A toy race car needs a driver's head that a child presses into the cockpit by hand and that stays there in play. The cockpit floor is flat, 1.2 mm thick and 15.4 mm wide, with open space below it. It has two holes on a cross line, 4.8 mm apart, each 2.5 mm wide with three crush ribs that leave a 1.9 mm circle. From that line the cockpit reaches 3.7 mm back, to a wall that rises behind the head, and 8.2 mm forward. The front and side walls lean outward and end less than 4 mm above the floor. A printed stripe 5 mm wide goes over the crown. The toy may lie in the sun at 60 °C. We need 100,000 a year.

The wall behind the head hides its back, so that is where I open it. The piece is moulded in ABS and drawn fore and aft, with a core from behind that leaves most walls at 1.6 mm; a solid ball 15.6 mm across would sink and cool slowly. The mould parts through the pegs, so they need no slides.

The egg reaches 3.4 mm behind the pegs and 8.4 mm in front of them. Its lower half narrows toward the chin, which keeps it inside the cockpit's walls while the widest part stands above them. Two plain pegs of 2.0 mm are 0.1 mm larger than the circle of the crush ribs, and two of them stop the head from turning. They are 3 mm long, with rounded tips that find the holes. A recess of 12.6 × 5.2 mm, 0.6 mm deep, reads as the visor, and a 5.2 mm groove takes the stripe.

CAD program (OpenSCAD, mm):

```openscad
// Helmet. Origin in its middle. It is cored out from behind

$fn = 96;

WALL = 1.2;
PEG_D = 2;
PEG_L = 3;
HELMET_R = 7.8;
HELMET_FRONT = 8.4;
HELMET_BACK = 3.4;
HELMET_CHIN = 4.6;
VISOR_W = 12.6;
VISOR_H = 5.2;
VISOR_Z = -0.2;
VISOR_DEPTH = 0.6;
STRIPE_W = 5.2;
STRIPE_Z = 4.7;
STRIPE_DEPTH = 0.65;
HELMET_PEG_PITCH = 4.8;
HELMET_WALL = 1.6;
PEG_FILLET = 0.6;
REACH = HELMET_FRONT + 1;

// Half the helmet's egg, less wall: round behind its pegs, longer in front.
module helmet_profile(wall) {
    r = HELMET_R - wall;
    front = HELMET_FRONT - wall;
    polygon([for (a = [-90 : 360 / $fn : 90]) [r * cos(a), (a < 0 ? front : r) * sin(a)]]);
}

// Turns a profile about the Y axis.
module revolve_y() {
    rotate([-90, 0, 0]) rotate_extrude() children();
}

// Extrudes a profile drawn in [z, y] to both sides of the middle.
module extrude_x(width) {
    rotate([0, -90, 0]) linear_extrude(height = width, center = true) children();
}

module helmet_dome(wall) {
    revolve_y() helmet_profile(wall);
}

module rounded_rectangle(w, h, r) {
    offset(r = r) offset(delta = -r) square([w, h], center = true);
}

module visor() {
    difference() {
        rotate([90, 0, 0])
            linear_extrude(height = REACH)
                translate([0, VISOR_Z]) rounded_rectangle(VISOR_W, VISOR_H, 2.2);
        helmet_dome(VISOR_DEPTH);
    }
}

module stripe() {
    difference() {
        translate([0, HELMET_R, 0])
            rotate([90, 0, 0])
                linear_extrude(height = 2 * HELMET_FRONT)
                    translate([0, STRIPE_Z + HELMET_R / 2])
                        rounded_rectangle(STRIPE_W, HELMET_R, 1.3);
        extrude_x(2 * STRIPE_W) helmet_profile(STRIPE_DEPTH);
    }
}

// The hollow widens towards the back, its floor and ceiling too.
module room() {
    r = HELMET_R - HELMET_WALL;
    top = r - STRIPE_DEPTH;
    bottom = WALL + 0.1 - HELMET_CHIN;
    draft = REACH * tan(1);
    intersection() {
        revolve_y() {
            helmet_profile(HELMET_WALL);
            polygon([[0, 0], [r, 0], [r + 0.1, HELMET_BACK + 1], [0, HELMET_BACK + 1]]);
        }
        extrude_x(2 * REACH)
            polygon([
                [bottom + draft, -REACH],
                [top - draft, -REACH],
                [top + draft, REACH],
                [bottom - draft, REACH]
            ]);
    }
}

// The dome, cut flat behind and leaning up both ways from the pegs below.
module shell() {
    lean = tan(0.6);
    intersection() {
        helmet_dome(0);
        extrude_x(2 * REACH)
            polygon([
                [-HELMET_CHIN, 0],
                [-HELMET_CHIN + REACH * lean, -REACH],
                [REACH, -REACH],
                [REACH, HELMET_BACK],
                [-HELMET_CHIN + HELMET_BACK * lean, HELMET_BACK]
            ]);
    }
}

// Hangs from the origin, with its lower edge rounded.
module peg() {
    r = PEG_D / 2;
    h = PEG_L + 0.5;
    rotate_extrude()
        polygon(concat(
            [[0, 0], [0, -h]],
            [for (a = [-90 : 7.5 : 0])
                [r - PEG_FILLET + PEG_FILLET * cos(a), -h + PEG_FILLET + PEG_FILLET * sin(a)]],
            [[r, 0]]
        ));
}

union() {
    difference() {
        shell();
        visor();
        stripe();
        room();
    }
    for (x = [-HELMET_PEG_PITCH / 2, HELMET_PEG_PITCH / 2])
        translate([x, 0, 0.5 - HELMET_CHIN]) peg();
}
```
